- Covers the AA cells in the back of a toy transmitter.
- Datum: centre of the cell box, in the plane on which the transmitter lies; z points inward. The housing's own back is at z 7.
- Cell box: 64 x 50 mm outside with 3 mm corners, its rim at z 1.6.
- Cells: three, each lying along x, side by side 15.2 mm apart, axes at z 9, 14.3 mm thick. Ribs between them in the box's roof, which reach down to z 11.8, keep them in their rows.
- Fixing points: two bosses, 4.6 mm across, at x ±36, y 0, faces at z 3.8. Each is bored 2.5 mm for the first 4.4 mm, which takes the thread when the screw is undone, and 1.75 mm beyond, where the thread bites.
- Screws supplied: 2.2 mm thread, 10 mm long, waisted to 1.5 mm for the first 6 mm under a 4.2 mm head.
- Toy standard EN 62115: it opens only with a tool, and the screws stay with the cover.
- The transmitter lies on this face, so nothing may stand out.
- 100,000 a year.

The cover is a flat ABS plate, 1.6 mm thick, which fills the depth from the box's rim to the plane on which the transmitter lies. It has the box's outline plus an ear at each end for the screws.

Each ear carries a 7.4 mm post that rises to the housing's boss, so the screw clamps solid plastic and does not bend the plate. The head sinks into a 4.7 mm well on a 1.6 mm floor, below the surface.

The hole in that floor makes the screws captive. At 1.8 mm it passes the 1.5 mm waist freely but not the 2.2 mm thread. The screw is driven through once at assembly and then hangs in the cover.

Two ribs, 36 mm long and 3 mm high, stand in the gaps between the cells. They stiffen the plate. They stand 1.2 mm clear of the cells, which the ribs in the box's roof keep in their rows. All of it moulds in a straight pull.

The part in CadQuery (millimetres):

```python
"""Cell cover. The brief's datum lies at (0, 4.3, -22) here; z points inward in both."""

import math
import cadquery as cq

DRAFT = 0.75
TX_SEAM = 22
TX_WELL = 4.7
TX_POST = 7.4
TX_FLOOR = 1.6
BOX_W = 64
BOX_L = 50
BOX_Y = 4.3
COVER_T = 1.6
CELL_PITCH = 15.2
COVER_SCREW_X, COVER_SEAT = 36, -18.2
CAPTIVE_HOLE = 1.8


def level(z):
    return cq.Workplane("XY", origin=(0, BOX_Y, z))


ears = [(x * COVER_SCREW_X, 0) for x in (-1, 1)]
well_depth = COVER_SEAT - TX_FLOOR + TX_SEAM
well_mouth = TX_WELL / 2 + well_depth * math.tan(math.radians(DRAFT))

cover = level(-TX_SEAM).rect(BOX_W, BOX_L).extrude(COVER_T).edges("|Z").fillet(3)
cover = cover.union(
    level(-TX_SEAM).slot2D(2 * COVER_SCREW_X + TX_POST + 1, TX_POST + 1).extrude(COVER_T)
)

posts = (
    level(COVER_T - TX_SEAM)
    .pushPoints(ears)
    .circle(TX_POST / 2)
    .extrude(COVER_SEAT - COVER_T + TX_SEAM, taper=DRAFT)
)
wells = level(-TX_SEAM).pushPoints(ears).circle(well_mouth).extrude(well_depth, taper=DRAFT)
holes = (
    level(COVER_SEAT - TX_FLOOR)
    .pushPoints(ears)
    .circle(CAPTIVE_HOLE / 2)
    .extrude(TX_FLOOR)
)
cover = cover.union(posts).cut(wells).cut(holes)

# ribs between the cells
ribs = (
    level(COVER_T - TX_SEAM)
    .pushPoints([(0, y * CELL_PITCH / 2) for y in (-1, 1)])
    .rect(36, 1.1)
    .extrude(3, taper=DRAFT)
)

result = cover.union(ribs)
```
